Twelve motor leads end at the connector plate in a robot's base. Behind the plate they need an anchor, because the waist's turning keeps moving the loose length beyond it. Datum: midway between two posts, looking at the plate from outside; mm.

- Posts with M5 threads at (0, ±14), 55 behind the plate
- Six power leads: two of 13, one of 11, three of 9; they go on to the left
- Six encoder leads of 7, which go on to the right
- Leads are already fitted with their contacts, so they cannot be threaded through holes
- A rubber-lined band 12 wide, for 60 to 80 across, is there to clamp them
- Sheaths must not be cut or chafed
- Room: 100 across, band included
- 300 a year

Leads that cannot be threaded must go in from the side, so the retainer is a disc with twelve open notches round its rim. Acetal is smooth and kind to sheaths. The outline is laser-cut from 12 mm sheet, as thick as the band is wide, then drilled and tumbled so that the notches have no sharp edge.

At 72 across it suits the band. The notches are 30° apart, power on the left and encoders on the right, so the leads do not cross on their way to the plate. Each notch has its own lead's width and a round floor. It is shallow enough that the lead stands 0.5 mm proud, and the band therefore grips every lead, thick or thin.

The thinnest web, between a 13 and an 11 notch, is 3.8 mm. Two 5.5 holes take the posts' screws.

The model, in CadQuery:

```python
"""Cable retainer."""

import math
import cadquery as cq

CLEAR = {3: 3.4, 4: 4.5, 5: 5.5, 6: 6.6, 8: 9, 10: 11, 12: 13.5, 16: 17.5, 20: 22}


def polar(radius, degrees):
    return radius * math.cos(math.radians(degrees)), radius * math.sin(math.radians(degrees))


RETAINER_D = 72
RETAINER_T = 12
RETAINER_POSTS = [(0, 14), (0, -14)]
LEAD_GRIP = 0.5  # a lead stands this far out of its notch, until the band is drawn tight

POWER_D = 13
ELBOW_POWER_D = 11
WRIST_POWER_D = 9
SIGNAL_D = 7

LEADS = [  # each motor's power lead and encoder lead: its thickness, and the angle of its notch in the retainer
    ((POWER_D, 225), (SIGNAL_D, -45)),
    ((POWER_D, 105), (SIGNAL_D, 15)),
    ((ELBOW_POWER_D, 195), (SIGNAL_D, 45)),
    ((WRIST_POWER_D, 165), (SIGNAL_D, 75)),
    ((WRIST_POWER_D, 135), (SIGNAL_D, -75)),
    ((WRIST_POWER_D, 255), (SIGNAL_D, -15)),
]


def open_slot(d, notch, length=20):
    """A slot from a lead's place outward, so that the lead goes in from the side."""
    middle = (RETAINER_D - d) / 2 + LEAD_GRIP + length / 2
    return (
        cq.Workplane("XY")
        .pushPoints([polar(middle, notch)])
        .slot2D(length + d, d, notch)
        .extrude(RETAINER_T)
    )


retainer = (
    cq.Workplane("XY")
    .circle(RETAINER_D / 2)
    .extrude(RETAINER_T)
    .faces(">Z")
    .workplane(origin=(0, 0, RETAINER_T))
    .pushPoints(RETAINER_POSTS)
    .hole(CLEAR[5])
)
for d, notch in sum(LEADS, ()):
    retainer = retainer.cut(open_slot(d, notch))

result = retainer
```
